This wheel drives the rubber track of a cleaning robot that works in water, grit and sun. The track is a T10 timing belt, 70 mm wide, that wraps half of the wheel, and 25 teeth give the right speed. A notched guide, 13 wide and 6.5 high, runs along the belt's middle. An aluminium hub carries the wheel. Take the hub flange's outer face as zero, with outward positive. The flange is 43.7 mm across, and a 23.96 mm nose runs from it to +21. Four M5 screws on a 34 mm circle reach 11 mm outward from zero. A fixed bearing housing, 40 mm across, comes up behind the hub as far as −10. Its flange on the chassis plate, 64 mm across, carries screw heads that reach −58. The belt's middle is at −18, and the chassis plate at −69. Torque is 8 N m, 13.5 at peak, and the belt pulls with 300 N. Yearly need: 400.

At 400 a year a mould doesn't pay, so I turn the wheel from acetal bar and cut the 25 tooth gaps afterwards. Acetal needs no coating in water and runs well against the belt. Plain white acetal chalks and cracks in the sun, though, so the bar must be a black, UV-stabilised grade.

The wheel is 77.7 mm across and 78 long, 4 mm more than the belt at each side. A groove 14 wide and 63 mm in diameter takes the guide, with 0.5 mm at each flank.

The fixed housing, all but its flange, has to disappear inside the wheel, whose inner face at −57 stops 1 mm short of the flange's screw heads. A 44 mm recess, 57 deep, clears it by 2 mm all round and still leaves 9.5 mm of wall under the guide groove. Beyond the recess stands a 21 mm web with a 24 mm bore, which centres on the hub's nose.

Four M5 threads, 13 deep, take the hub's screws. At peak torque each carries 13.5 / 0.017 / 4 = 199 N, which 11 mm of thread in acetal can hold.

CAD program (CadQuery, mm):

```python
"""Drive wheel. z = 0 is its face towards the chassis, and z points outward; the brief's zero, the hub flange's outer face, lies at z = 57."""

import cadquery as cq

BOX_X = 214
TRACK_X = 270
WHEEL_TEETH = 25
WHEEL_W = 78
WHEEL_D = 77.7
WHEEL_GROOVE = 63
GROOVE_W = 14
TOOTH_GAP = [(36.2, 1.75), (39.2, 3.4)]  # radius, half width
WHEEL_X = TRACK_X - WHEEL_W / 2
PLATE_T = 5
PLATE_X = BOX_X + PLATE_T
B6002 = (15, 32, 9, 20.4)
HOUSING_SEAT = 27
SPACER_L = 8
HUB_X = PLATE_X + HOUSING_SEAT + 2 * B6002[2] + 2 * SPACER_L  # where the drive wheel's hub begins
WHEEL_HUB_D, WHEEL_HUB_FLANGE, WHEEL_HUB_PCD, WHEEL_RECESS, WHEEL_TAP = 24, (3, 8), 34, 44, 13  # a metal hub takes the key and the end screw; flange: from, to


def half_section(points):
    """Half the section of a round piece, from (radius, height) points."""
    return cq.Workplane("XZ").polyline(points).close()


def tooth_gap():
    points = [(r, -w) for r, w in TOOTH_GAP] + TOOTH_GAP[::-1]
    return cq.Workplane("XY").polyline(points).close().extrude(WHEEL_W).val()


BREAK = 0.5  # lead-in chamfer


def stepped(start, *steps, inside=False, lead=BREAK):
    """The outline of cylinders (diameter, up to), with a lead-in at both ends."""
    points, z, way = [], start, lead if inside else -lead
    for d, end in steps:
        points += [(d / 2, z), (d / 2, end)]
        z = end
    (r0, z0), (r1, z1) = points[0], points[-1]
    return [(r0 + way, z0), (r0, z0 + lead), *points[1:-1], (r1, z1 - lead), (r1 + way, z1)]


def turned(outside, inside):
    return half_section(outside + inside[::-1]).revolve(360, (0, 0, 0), (0, 1, 0))


def wheel_outside(d, groove):
    return stepped(0, (d, (WHEEL_W - GROOVE_W) / 2), (groove, (WHEEL_W + GROOVE_W) / 2), (d, WHEEL_W))


WHEEL_FLOOR = HUB_X - WHEEL_X + WHEEL_HUB_FLANGE[1]
DRIVE_WHEEL_INSIDE = stepped(0, (WHEEL_RECESS, WHEEL_FLOOR), (WHEEL_HUB_D, WHEEL_W), inside=True)

gap = tooth_gap()
wheel = (
    turned(wheel_outside(WHEEL_D, WHEEL_GROOVE), DRIVE_WHEEL_INSIDE)
    .copyWorkplane(cq.Workplane("XY"))
    .polarArray(0, 0, 360, WHEEL_TEETH)
    .eachpoint(lambda loc: gap.moved(loc), useLocalCoordinates=True, combine="cut")
)
for radius, depth in [(2.5, WHEEL_TAP), (2.1, WHEEL_TAP + 2.5)]:
    holes = (
        cq.Workplane("XY", origin=(0, 0, WHEEL_FLOOR))
        .polarArray(WHEEL_HUB_PCD / 2, 45, 360, 4)
        .circle(radius)
        .extrude(depth)
    )
    wheel = wheel.cut(holes)

result = wheel
```
